Design a sun and rain shield for the laser scanner on the front of a field rover.

Datum is a point on the rover's centreline, in the plane of the shield's outer surface, which slopes 29 degrees down to the front. A steel bar crosses underneath, 42 mm down the slope. The bar is flat for 55 mm either side of the middle, then bends down by 24 degrees. It has M6 threads 118 and 168 mm out from each bend. Two ribs, 36 mm off the middle, support the underside to 190 mm down the slope. A bought plug with a domed head of 26.5 mm snaps into a 22 mm hole in the shield, on the centreline and 105 mm down the slope.

The scanner is 155 mm wide, and its front lies 234 mm ahead of the datum, measured level. Its window starts 188 mm below the datum and must stay clear. Stay within 335 mm ahead for the bumper and 300 mm to each side for the tyres. Loads are bumps of 3 g and a hand on the front edge. Five a year.

The shield must reach past the scanner without hanging into its view. I cut it from 2 mm aluminium 5052-H32 and fold it twice, to the bar's own 24 degrees. It weighs about 0.8 kg; steel would be 2.3 kg at the rover's foremost end.

It runs from 8 to 324 mm down the slope, which puts the front edge about 49 mm ahead of the scanner. The wings reach 220 mm out from the bends, for a width of about 510 mm, then taper towards the front. The lowest corner stays just above the window. The two folds also stiffen the 134 mm that stand free beyond the ribs.

Four 6.6 mm holes match the bar's threads. The wings' outer corners are rounded to 15 mm and the outline's edges broken by 0.3 mm, since people will touch them. A 22 mm hole lies on the centreline, 105 mm down; the plug must be in it, or rain drips onto the scanner.

CAD program (build123d, mm):

```python
"""Hood. The origin is the datum, but the 29 degrees are left out: z stands square to the outer surface and -y runs down the slope."""

from functools import cache
from math import cos, radians, sin, tan
from build123d import *

EDGE_BREAK = 0.3  # on sheet and tube that a hand meets and that is too large to tumble
HOOD_FOLD = 24
HOOD_RIDGE = 55
HOOD_T = 2
HOOD_SPAN, HOOD_WING = (8, 324), [(12, 8), (216, 24), (220, 185), (62, 324)]  # out along the wing, down the slope
HOOD_CORNER, HOOD_PLUG_D, HOOD_PLUG_AT = 15, 22, (0, -105)
HOOD_SCREWS = (118, 168)
HOOD_BAR_AT = 42
BOTH, MIDDLE, CUT = (-1, 1), [(0, 0)], Mode.SUBTRACT


def boss(d, z0, z1, points=MIDDLE, plane=Plane.XY, mode=Mode.ADD):
    with BuildSketch(plane.offset(z0)) as outline:
        with Locations(*points):
            Circle(d / 2)
    extrude(outline.sketch, z1 - z0, dir=plane.z_dir, mode=mode)


def holes(d, z0, z1, points=MIDDLE, plane=Plane.XY):
    boss(d, z0, z1, points, plane, CUT)


def fold(line, thickness, radius, z0, z1, plane=Plane.XY):
    """Bent sheet that lies to the left of the line, with that inside radius at each bend."""
    line = [Vector(*p) for p in line]
    ways = [(b - a).normalized() for a, b in zip(line, line[1:])]
    lefts = [Vector(-w.Y, w.X) for w in [ways[0], *ways, ways[-1]]]
    other = [p + (a + b) * (thickness / (1 + a.dot(b))) for p, a, b in zip(line, lefts, lefts[1:])]
    with BuildSketch(plane.offset(z0)) as section:
        Polygon(*[(p.X, p.Y) for p in line + other[::-1]], align=None)
        for k in range(1, len(line) - 1):
            inside, outside = (other[k], line[k]) if ways[k - 1].cross(ways[k]).Z > 0 else (line[k], other[k])
            fillet(section.vertices().sort_by_distance(outside)[0], radius + thickness)
            fillet(section.vertices().sort_by_distance(inside)[0], radius)
    extrude(section.sketch, z1 - z0, dir=plane.z_dir)


def break_edges(sheet, thickness, size):
    """Chamfers the cut outline on both sides of a flat or folded sheet; a size of 0 leaves it as cut."""
    sides = sheet.faces().filter_by(lambda face: all(abs(edge.length - thickness) > 0.001 for edge in face.edges()))
    rims = [edge for side in sides for edge in side.outer_wire().edges()]
    if size:
        chamfer([edge for edge in rims if rims.count(edge) == 1], size)


WINGS = [Plane(Pos(s * HOOD_RIDGE, 0, 0) * Rot(0, s * HOOD_FOLD, 0)) for s in BOTH]


def hood_line(reach, drop=0):
    """Across the hood, from its left wing to its right, so far below its top."""
    fold_by = radians(HOOD_FOLD)
    ridge = (HOOD_RIDGE - drop * tan(fold_by / 2), -drop)
    tip = (ridge[0] + reach * cos(fold_by), ridge[1] - reach * sin(fold_by))
    return [tip, ridge, (-ridge[0], ridge[1]), (-tip[0], tip[1])]


@cache
def make_hood(edge=EDGE_BREAK):
    root = HOOD_WING[0][0]
    with BuildPart() as hood:
        fold(hood_line(root), HOOD_T, 4, *HOOD_SPAN, Plane.XZ)
        for s, wing in zip(BOTH, WINGS):
            with BuildSketch(wing) as outline:
                Polygon(*[(s * out, -down) for out, down in HOOD_WING + [(root, HOOD_SPAN[1])]], align=None)
                fillet(outline.vertices().filter_by(lambda corner: abs(corner.X) > root + 1), HOOD_CORNER)
            extrude(outline.sketch, HOOD_T, dir=-wing.z_dir)
            holes(6.6, -HOOD_T, 0, [(s * out, -HOOD_BAR_AT) for out in HOOD_SCREWS], wing)
        holes(HOOD_PLUG_D, -HOOD_T, 0, [HOOD_PLUG_AT])
        break_edges(hood, HOOD_T, edge)
    return hood.part


result = make_hood()
```
